Please design the upper tail cover of a hydrogen drone's body. It closes the shell behind the canopy and lets out warm air from a fan. We need 60 a year.

Datum: the middle of the rear face, at the level seam with the lower shell. The rear face leans forward 3°. There the body is about 318 mm wide and 129 mm high at the roof's edge. The cover continues the canopy's surface, which is 354 mm wide and 157 mm high near the joint. The hatch's edge crosses the roof 149.5 mm ahead of the datum out to x = ±104. From there the canopy's edge slants to x = ±168 at 218 mm ahead, then runs straight out and down the flanks.

A 92 mm square fan is centred 58 mm up and blows 0.058 m³/s rearward. Its blades come within 12 mm of the face's outside. M3 threaded bosses stand behind the face at x = ±62, 24 and 93 mm up. Expect rain, sun and curious fingers.

This is a light, curved shell with only air and handling loads, so I form it from ASA, which stands sunlight. At 60 a year a simple forming tool is enough. The wall is 1.6 mm.

The rear face's 3° lean and the flanks' 4° draft let it off the tool, and the rear edge is rounded to 4 mm.

The outline is routed to follow the canopy with a 0.5 mm gap. The two inside corners of the roof seam have a 3.2 mm radius for the cutter.

Behind the fan are 22 slots of 44 x 6 mm, in two columns over about 92 x 91 mm. They open some 5,640 mm², so the air leaves at about 10 m/s. A 6 mm slot also stops a 12 mm test finger. Bars of 2.5 mm stay between the rows.

The slots are this narrow to keep a thin fingertip off the fan too: ISO 13857 asks for 10 mm between a 6 mm slot and the blades, and there are 12. A 7 mm slot would need 20 mm, 8 mm more than there is.

Four 3.4 mm holes meet the M3 bosses.

CAD program (CadQuery, mm):

```python
"""Tail cover, in the aircraft's coordinates: y points to the rear and z up, and the brief's datum lies at (0, 395, 456)."""

import math
import cadquery as cq

tan, cos = (lambda a, f=f: f(math.radians(a)) for f in (math.tan, math.cos))
SIDES = (1, -1)
CLEAR = {3: 3.4, 4: 4.5, 5: 5.5, 6: 6.6}
HULL = [(-410, 130, 524, 536, 10, 0.5), (-350, 149, 528, 552, 14, 2), (-285, 164, 526, 567, 20, 4), (-205, 175, 523, 582, 26, 6),
        (-120, 181, 523, 594, 30, 7), (-30, 181, 528, 605, 30, 8), (60, 181, 537, 614, 26, 8), (150, 181, 547, 617, 16, 7),
        (235, 177, 551, 613, 9, 6), (315, 170, 553, 601, 8, 5), (402, 158, 553, 582, 8, 3)]
RIM_Z = 456
TAIL_Y = 395
TAIL_DRAFT = 3
TAIL_EDGE_R = 4
FLANK_DRAFT, ROOF_HALF, ROOF_EDGE_R, CROWN = 4, 108, 16, 4
SKIN = 1.6
SEAM = 0.5
ROUTED_R = 3.2
HATCH_HALF = 104
HATCH_REAR = 246
TAIL_SEAM = [(HATCH_HALF, HATCH_REAR), (168, 177), (200, 177)]
GRILLE = (44, 6)  # a wider slot would let a fingertip reach the fan, 12 mm behind the face
GRILLE_PITCH = (48, 8.5)
GRILLE_ROWS = 11
TAIL_SCREWS = [(s * 62, z) for z in (480, 549) for s in SIDES]
FAN_Z = 514


def both(points):
    """A half outline with its mirror image across x = 0."""
    return [*points, *[(-x, y) for x, y in points[::-1]]]


def hull_section(y, half, crease_z, roof_z, radius, bulge, inset):
    foot = (half + 40 * tan(FLANK_DRAFT), RIM_Z - 40)
    crease = (half - (crease_z - RIM_Z) * tan(FLANK_DRAFT), crease_z)
    outline = (
        cq.Workplane("XZ", origin=(0, y, 0))
        .moveTo(-foot[0], foot[1])
        .lineTo(*foot)
        .lineTo(*crease)
        .sagittaArc((ROOF_HALF, roof_z), -bulge)
        .sagittaArc((-ROOF_HALF, roof_z), -CROWN)
        .sagittaArc((-crease[0], crease_z), -bulge)
        .close()
        .val()
    )
    face = cq.Face.makeFromWires(outline)
    face = face.fillet2D(radius, [v for v in face.Vertices() if abs(v.Z - crease_z) < 0.01])
    face = face.fillet2D(ROOF_EDGE_R, [v for v in face.Vertices()
                                       if abs(v.Z - roof_z) < 0.01 and abs(abs(v.X) - ROOF_HALF) < 0.01])
    wire = face.outerWire()
    return wire.offset2D(-inset, "intersection")[0] if inset else wire


def hull(inset=0):
    """The rear of the upper body, inset from its outside."""
    front_y, top_z = 100, 700
    tail_y = TAIL_Y - inset / cos(TAIL_DRAFT)
    loft = cq.Solid.makeLoft([hull_section(*row, inset) for row in HULL])
    return (
        cq.Workplane("YZ")
        .polyline([(front_y, RIM_Z), (tail_y, RIM_Z),
                   (tail_y - (top_z - RIM_Z) * tan(TAIL_DRAFT), top_z), (front_y, top_z)])
        .close()
        .extrude(300, both=True)
        .intersect(cq.Workplane(obj=loft))
        .faces(">Y")
        .edges("not <Z")
        .fillet(TAIL_EDGE_R - inset)
    )


def tail_plan():
    return (
        cq.Workplane("XY", origin=(0, 0, RIM_Z - 10))
        .polyline(both([*TAIL_SEAM, (TAIL_SEAM[-1][0], 450)]))
        .close()
        .offset2D(-SEAM, "intersection")
        .extrude(200)
        .edges("|Z")
        .filter(lambda e: abs(e.Center().x) < HATCH_HALF + 5)
        .fillet(ROUTED_R)
    )


def grille():
    """The slots behind a fan and the screw holes beside them, in the tail's face."""
    slots = (
        cq.Workplane("XZ", origin=(0, TAIL_Y, FAN_Z))
        .rarray(*GRILLE_PITCH, 2, GRILLE_ROWS)
        .slot2D(*GRILLE)
        .extrude(8, both=True)
    )
    screws = (
        cq.Workplane("XZ", origin=(0, TAIL_Y, 0))
        .pushPoints(TAIL_SCREWS)
        .circle(CLEAR[3] / 2)
        .extrude(8, both=True)
    )
    return slots.union(screws)


result = hull().intersect(tail_plan()).cut(hull(SKIN)).cut(grille())
```
